We need a seal for the place where a single-core cable enters a switchgear cubicle from below. Cables are 22 to 40 mm across, and the fitter learns the size only on site. One seal must suit them all, and it must also close the hole while no cable is in.

It sits in a round 60 mm hole in a 2 mm steel plate and is pushed in from above. Measured from the hole's axis and the plate's upper face, a clamp bracket stands 42 to one side and has a ledge 55 up. The clamp grips the cable 85 up, against a face 14 from the axis on the same side. So it holds a 40 mm cable 6 off the axis, away from the bracket, and a 22 mm one 3 off, toward it.

Indoors, -25 to +40 °C, with condensation; IP3X, so no gap over 2.5 mm. There are three in each cubicle, 2400 a year.

One size for 22 to 40 mm means a stepped cone that the fitter cuts to suit. It is moulded in EPDM, which stays elastic at -25 °C and does not mind water.

The steps have bores of 19, 29, 39 and 49. A 2.5 mm skin closes the top. He cuts off only that skin for cables up to 29, and the 19 step too for those up to 40. The 29 step always stays on: a 40 cable stretches it by 38%, less than the 53% by which a 29 cable stretches the 19 step. The 39 bore would grip a 40 cable by only 1 mm.

The steps' walls are 2.5 mm as well, thin enough to follow a cable that the clamp holds off the axis. On the bracket's side every cable reaches 14 from the axis, where the clamp's face stops it. Even if the wall did not follow it there, the 29 bore would leave a gap of 14.5 - 14 = 0.5 mm, whatever the cable. The 39 bore could leave 19.5 - 14 = 5.5 mm, which IP3X forbids. In the 19 bore a 22 cable is the worst: it reaches 22 - 14 = 8 on the other side, and could leave 9.5 - 8 = 1.5 mm.

A groove 60 across and 2 wide holds the plate's edge. The collar below is 65, so it squeezes through the hole; the one above is 70 and stops on the plate. The cone rises 36 mm, which leaves 19 under the bracket's ledge and 7 beside its upright.

The part in FreeCAD (millimetres):

```python
"""Cable cone. A stepped grommet, cut to the cable on site."""

import FreeCAD as App
import Part
from FreeCAD import Vector

SHEET = 2


def turned(points):
    """Revolves (radius, z) points about the z axis."""
    corners = [Vector(r, 0, z) for r, z in points]
    face = Part.Face(Part.makePolygon(corners + corners[:1]))
    return face.revolve(Vector(0, 0, 0), Vector(0, 0, 1), 360)


def steps(*runs, start=0, lead=0.5):
    """The profile of a stepped shaft from (diameter, length) runs, with a chamfer at each end."""
    points, z = [], start
    for d, length in runs:
        points += [(d / 2, z), (d / 2, z + length)]
        z += length
    first, last = points[0][0], points[-1][0]
    if lead:
        points = [(first - lead, start), (first, start + lead), *points[1:-1], (last, z - lead), (last - lead, z)]
    return [(0, start), *points, (0, z)]


cone = turned(steps((65, 3), (60, SHEET), (70, 4), (54, 8), (44, 8), (34, 8), (24, 8), start=-SHEET - 3, lead=1))
cone = cone.cut(turned(steps((49, 14.5), (39, 8), (29, 8), (19, 8), start=-SHEET - 3, lead=0)))

result = cone
Part.show(result)
```
